Two identical covers shield a harmonica's reeds, one on each face, and are what the player grips. Datum: the reed plate's outer face, mid-length, rear edge. The plate is 139 × 29 mm.

- Reeds, valves and rivets fill x = ±56, from y = 4.7 to 27, and must swing freely.
- Plate screws stand up to 2.5 mm off the plate. One Ø4 head, 1.6 mm high, comes within 0.5 mm of the rear edge.
- Sound and breath must leave toward the rear.
- The plate's front edge has no screws and needs holding down.
- Fasteners at (±64.75, 14): a Ø3.45 sleeve reaches 0.2 mm above the plate at one cover and right through the other; heads are Ø4.8.
- Grip: 20 N spread over the rear half, without a lasting dent.
- Height: 8 mm at most. Sweat and breath.
- 10,000 a year.

An open rear leaves a long free edge exactly where the fingers press. I turn that edge down into a lip, which stiffens it and ends 2.5 mm above the plate, clear of the 1.6 mm screw head. The sound leaves underneath.

The cover is 0.4 mm 304 stainless, drawn in one stroke, then trimmed and pierced. Sloping end walls, 14° off upright, and generous radii help the draw. It stands about 6.6 mm high, with a sunk bead along the top. Under 20 N I estimate 220 MPa and 0.5 mm of sag, to be tested. One fingertip in the middle of the edge may dent it from about 21 N.

The front wall ends level with the flat end tabs, so the fasteners press it onto the plate's front edge. The front corners are cut open beside the tabs. The 3.7 mm holes fit over the sleeves, which centre the cover.

The part in FreeCAD (millimetres):

```python
"""Cover. Its front wall ends level with the tabs, and holds the plate's front edge down on the comb."""

from math import cos, radians, sqrt, tan
import FreeCAD as App
import Part
from FreeCAD import Vector

LENGTH, DEPTH, COMB_T = 139, 29, 11.5
PLATE_T = 1
WIDTH = COMB_T + 2 * PLATE_T
COVER_T, COVER_REAR = 0.4, 0.1
LIP_R, LIP_GAP, LIP_RELIEF = 1.6, 2.5, 1.2  # the rear edge is turned down to bear the player's grip, and the sound leaves under it
RELIEF_X, RELIEF_R = 56.5, 0.5  # the front corners are cut open beside the tabs
COVER_X, COVER_LEAN, COVER_R, FOOT_R = 58, 14, 2.5, 1.2  # end walls
SKIRT = 2  # the press's form runs on so far below the plate
COVER_SECTION = [(28.7, -SKIRT), (27.9, 5.3), (9, 5.9), (3.5, 6.7), (-3, 4.2)]  # Y, Z from front to rear
COVER_RADII = [3.5, 15, 5]
BEAD_L, BEAD_TAPER, BEAD_AXIS = 97, 10, (5.5, 7.5)
BEAD_R, BEAD_TIP_R, BEAD_BLEND = 1.9, 1, 0.8
TAB_L, TAB_W, TAB_R = 138, 23, 8.5
BOLT_X, BOLT_Y, BOLT_HOLE = 64.75, 14, 3.7  # the hole in the tab
BOLTS = [(-BOLT_X, BOLT_Y), (BOLT_X, BOLT_Y)]


def prism(points, direction):
    """The closed polygon through the points, extruded."""
    return Part.Face(Part.makePolygon([*points, points[0]])).extrude(direction)


def nearest_edge(shape, point):
    """The edge whose middle is nearest to the point."""
    return min(shape.Edges, key=lambda e: e.CenterOfMass.distanceToPoint(point))


def cover_form(inset):
    """The solid under the cover's outer face (inset 0) or inner face (inset COVER_T)."""
    lean = radians(COVER_LEAN)
    wall = lambda z: (COVER_X - inset / cos(lean) - z * tan(lean), z)

    section = [*COVER_SECTION, (COVER_SECTION[-1][0], -SKIRT)]
    form = prism([Vector(0, y, z) for y, z in section], Vector(LENGTH / 2, 0, 0))
    for (y, z), radius in zip(COVER_SECTION[1:], COVER_RADII):
        form = form.makeFillet(radius, [nearest_edge(form, Vector(LENGTH / 4, y, z))])
    if inset:
        profile = min(form.Faces, key=lambda f: f.CenterOfMass.x)
        form = profile.makeOffset2D(-inset).extrude(Vector(LENGTH / 2, 0, 0))

    end = prism(
        [Vector(x, DEPTH, z) for x, z in [(-1, -WIDTH), wall(-WIDTH), wall(WIDTH), (-1, WIDTH)]],
        Vector(0, -2 * DEPTH, 0),
    )
    form = form.common(end)
    # all round the end wall but for its bottom and rear edges
    end_face = max(form.Faces, key=lambda f: f.CenterOfMass.x)
    edges = [e for e in end_face.Edges if e.CenterOfMass.z > -1 and e.CenterOfMass.y > -2]
    form = form.makeFillet(COVER_R - inset, edges)

    rear = Part.makeBox(LENGTH, DEPTH, 2 * WIDTH, Vector(-LENGTH / 2, COVER_REAR + inset, -WIDTH))
    form = form.common(rear)
    # all round the rear face but for its bottom edge and the middle of the cover
    rear_face = min(form.Faces, key=lambda f: f.CenterOfMass.y)
    edges = [e for e in rear_face.Edges if e.CenterOfMass.z > -1 and e.CenterOfMass.x > 1]
    form = form.makeFillet(LIP_R - inset, edges)

    corner = wall(COVER_T - inset)
    outline = [(0, 3), (0, -1), (LENGTH / 2, -1), (LENGTH / 2, COVER_T - inset), corner, wall(3)]
    foot = prism([Vector(x, BOLT_Y + TAB_W / 2, z) for x, z in outline], Vector(0, -TAB_W, 0))
    foot = foot.makeFillet(FOOT_R + inset, [nearest_edge(foot, Vector(corner[0], BOLT_Y, corner[1]))])
    form = form.fuse(foot).removeSplitter()

    # the sunk bead runs out in a point
    tip, full = (BEAD_L / 2, BEAD_TIP_R + inset), (BEAD_L / 2 - BEAD_TAPER, BEAD_R + inset)
    drop = full[1] - tip[1]
    taper_r = (BEAD_TAPER**2 + drop**2) / (2 * drop)
    middle = (full[0] + BEAD_TAPER / 2, full[1] - taper_r + sqrt(taper_r**2 - (BEAD_TAPER / 2) ** 2))
    at = lambda x, r: Vector(x, BEAD_AXIS[0] + r, BEAD_AXIS[1])
    bead_outline = Part.Wire([
        Part.LineSegment(at(0, 0), at(0, full[1])).toShape(),
        Part.LineSegment(at(0, full[1]), at(*full)).toShape(),
        Part.Arc(at(*full), at(*middle), at(*tip)).toShape(),
        Part.LineSegment(at(*tip), at(tip[0], 0)).toShape(),
        Part.LineSegment(at(tip[0], 0), at(0, 0)).toShape(),
    ])
    bead = Part.Face(bead_outline).revolve(at(0, 0), Vector(1, 0, 0), 360)
    form = form.cut(bead)
    edges = [
        e
        for e in form.Edges
        if 1 < e.CenterOfMass.x < BEAD_L / 2
        and e.Length > BEAD_TAPER / 2
        and abs(e.CenterOfMass.y - BEAD_AXIS[0]) < BEAD_R + inset
    ]
    form = form.makeFillet(BEAD_BLEND - inset, edges)
    return form.fuse(form.mirror(Vector(0, 0, 0), Vector(1, 0, 0))).removeSplitter()


outer, inner = cover_form(0), cover_form(COVER_T)

tabs = Part.makeBox(TAB_L, TAB_W, WIDTH, Vector(-TAB_L / 2, BOLT_Y - TAB_W / 2, 0))
tabs = tabs.makeFillet(TAB_R, [e for e in tabs.Edges if e.BoundBox.ZLength > WIDTH / 2])
trim = tabs.multiFuse([
    Part.makeBox(2 * COVER_X + 1, BOLT_Y, WIDTH, Vector(-COVER_X - 0.5, 0, 0)),
    Part.makeBox(2 * RELIEF_X, DEPTH, WIDTH, Vector(-RELIEF_X, 0, 0)),
]).removeSplitter()
relief_edges = [
    e
    for e in trim.Edges
    if e.BoundBox.ZLength > WIDTH / 2
    and abs(abs(e.CenterOfMass.x) - RELIEF_X) < 0.1
    and BOLT_Y < e.CenterOfMass.y < DEPTH - 1
]
trim = trim.makeFillet(RELIEF_R, relief_edges)

# the opening under the lip
opening = Part.makeBox(LENGTH, 2 * LIP_RELIEF, 2 * LIP_GAP, Vector(-LENGTH / 2, -LIP_RELIEF, -LIP_GAP))
opening = opening.makeFillet(RELIEF_R, [e for e in opening.Edges if e.BoundBox.XLength > LENGTH / 2])

holes = [Part.makeCylinder(BOLT_HOLE / 2, WIDTH, Vector(x, y, 0)) for x, y in BOLTS]

result = outer.cut(inner).common(trim).cut(opening)
for hole in holes:
    result = result.cut(hole)
result = result.removeSplitter()
Part.show(result)
```
